The low-voltage cabinets of an outdoor substation share a frame of 40 mm square posts. This rail ties a front post to a rear one, at four heights in three rows. One part should serve all 12 places, so 3,600 are needed a year.

- Datum: the front post's rear face. The rear post begins at 570 mm.
- Cross rails 40 mm square butt against its sides, centred at 22, 142, 217 and 544.
- The lowest rails of the two outer rows hold the frame down. M8 bolts at 75 and 495 go through a 6 mm floor into threaded bars, and are tightened from above.
- At two heights, a busbar support lies against the left or right side, held by 4.8 mm tapping screws at 312 and 432. With a breaker on the cross rails, one rail carries at most 50 kg.
- Dry room, IP54.

Strength hardly matters here: 490 N in the middle of 570 mm gives 70 N m, or 20 MPa in a 40 × 40 × 2 tube. I choose that tube because its faces come flush with the posts and cross rails, which makes plain square welds. It is S235, sawn to 570, drilled, and powder-coated once the frame is welded.

The floor bolts pass 9 mm holes. Above each, the upper wall is opened to 22 mm, so that the bolt's head and a socket go inside and the head bears on the lower wall. Tightening then can't crush the tube.

Nuts can't be reached inside, so the busbar supports get 3.8 mm pilot holes for tapping screws. These go through both sides, and the rail fits either hand.

No rail uses all its holes. Drilling every one alike still beats sorting several kinds at 3,600 a year.

The model, in FreeCAD:

```python
"""Cabinet side rail. z runs back from the front post's rear face, and -y is up."""

import FreeCAD as App
import Part
from FreeCAD import Vector

RIGHT = Vector(1, 0, 0)
BACK = Vector(0, 1, 0)


def row(count, pitch, middle=0):
    return [middle + (k - (count - 1) / 2) * pitch for k in range(count)]


CLEAR = {4: 4.5, 5: 5.5, 6: 6.6, 8: 9, 10: 11, 12: 13.5, 14: 15.5, 16: 17.5}
PILOT = 3.8
PARTITION_Y = 700
SKIN = 2
CABINET_D = 650
TUBE = 40
TUBE_T = 2
CABINET_Y = PARTITION_Y - SKIN - CABINET_D / 2
CABINET_BOLT_Y, SOCKET_HOLE = row(2, 420), 22
COMB_SCREW_Y = (400, 520)


def drill(shape, d, points, way, depth):
    for p in points:
        shape = shape.cut(Part.makeCylinder(d / 2, depth, Vector(*p), way))
    return shape


def rounded(u, v, radius, length):
    """A rectangular bar between limits, with round corners."""
    bar = Part.makeBox(u[1] - u[0], v[1] - v[0], length, Vector(u[0], v[0], 0))
    corners = [e for e in bar.Edges if e.BoundBox.ZLength > length / 2]
    return bar.makeFillet(radius, corners)


def square_tube(size, wall, length):
    half = size / 2
    outer = rounded((-half, half), (-half, half), 2 * wall, length)
    inner = rounded((wall - half, half - wall), (wall - half, half - wall), wall, length)
    return outer.cut(inner)


length = CABINET_D - 2 * TUBE
part = square_tube(TUBE, TUBE_T, length)
for d, depth in ((CLEAR[8], TUBE), (SOCKET_HOLE, TUBE_T)):  # the floor bolts bear on the lower wall
    part = drill(part, d, [(0, -TUBE / 2, length / 2 + y) for y in CABINET_BOLT_Y], BACK, depth)
part = drill(part, PILOT, [(-TUBE / 2, 0, length / 2 + y - CABINET_Y) for y in COMB_SCREW_Y], RIGHT, TUBE)

result = part
Part.show(result)
```
